- Carries a muscle electrode in the window of a prosthetic socket and presses it lightly on the skin.
- Datum: the electrode's skin face, z outward from the limb.
- Electrode: 27 x 18 x 9.5 mm, corners 3 mm; its contacts stand 0.6 mm toward the skin.
- Window: 29.4 x 20.4 mm, corners 4.2 mm, in a rigid wall from z 3.2 to 6.0. On the limb's side there is a recess of 31.8 x 22.8 mm.
- The electrode goes in from the limb's side and must come out for service. The mount is fitted by hand, without tools or adhesive.
- Sweat and skin contact all day.
- 400 a year.

The mount must stretch into a rigid window, seal there and push on the electrode, so I press it in silicone. All mounts are alike, so one simple mould serves every wearer.

It works like a button. A flange 1 mm thick lies in the recess, a neck fills the window, and a bead outside stands 0.7 mm over the edge. The bead tapers to nothing over 1.2 mm, so it pushes through the window and strips out of the mould.

The pocket is 26.6 x 17.6 mm, 0.4 mm smaller than the electrode both ways, and grips it without adhesive. Behind it a bridge 14 mm wide and 1 mm thick crosses the electrode's back. It acts as the spring toward the skin and leaves both ends of the back uncovered.

CAD program (build123d, mm):

```python
"""Electrode mount."""

from build123d import *

Z = Vector(0, 0, 1)
ELECTRODE = (27, 18, 9.5)
MOUNT_WALL, MOUNT_Z = 1.2, (2.2, 3.2, 6, 7.2)  # the electrode's mount: flange, neck and bead
CUT = Mode.SUBTRACT


def up(sketch, z0, z1, mode=Mode.ADD):
    """Extrudes a sketch in (x, y) from z0 to z1."""
    return extrude(Plane.XY.offset(z0) * sketch, z1 - z0, dir=Z, mode=mode)


def pad(x0, x1, y0, y1, r=0):
    with BuildSketch() as s, Locations(((x0 + x1) / 2, (y0 + y1) / 2)):
        RectangleRounded(abs(x1 - x0), abs(y1 - y0), r) if r else Rectangle(abs(x1 - x0), abs(y1 - y0))
    return s.sketch


def electrode_outline(more=0):
    long, wide, _ = ELECTRODE
    return pad(-long / 2 - more, long / 2 + more, -wide / 2 - more, wide / 2 + more, 3 + more)


(face, neck, bead, end), high = MOUNT_Z, ELECTRODE[2]
with BuildPart() as p:
    up(electrode_outline(MOUNT_WALL + 1), face, neck)
    up(electrode_outline(MOUNT_WALL), neck, bead)
    loft([Plane.XY.offset(z) * electrode_outline(MOUNT_WALL + more) for z, more in ((bead, 0.7), (end, 0))])
    up(pad(-7, 7, -20, 20) & electrode_outline(MOUNT_WALL), end, high + 1)
    up(electrode_outline(-0.2), 0, high, CUT)

result = p.part
```
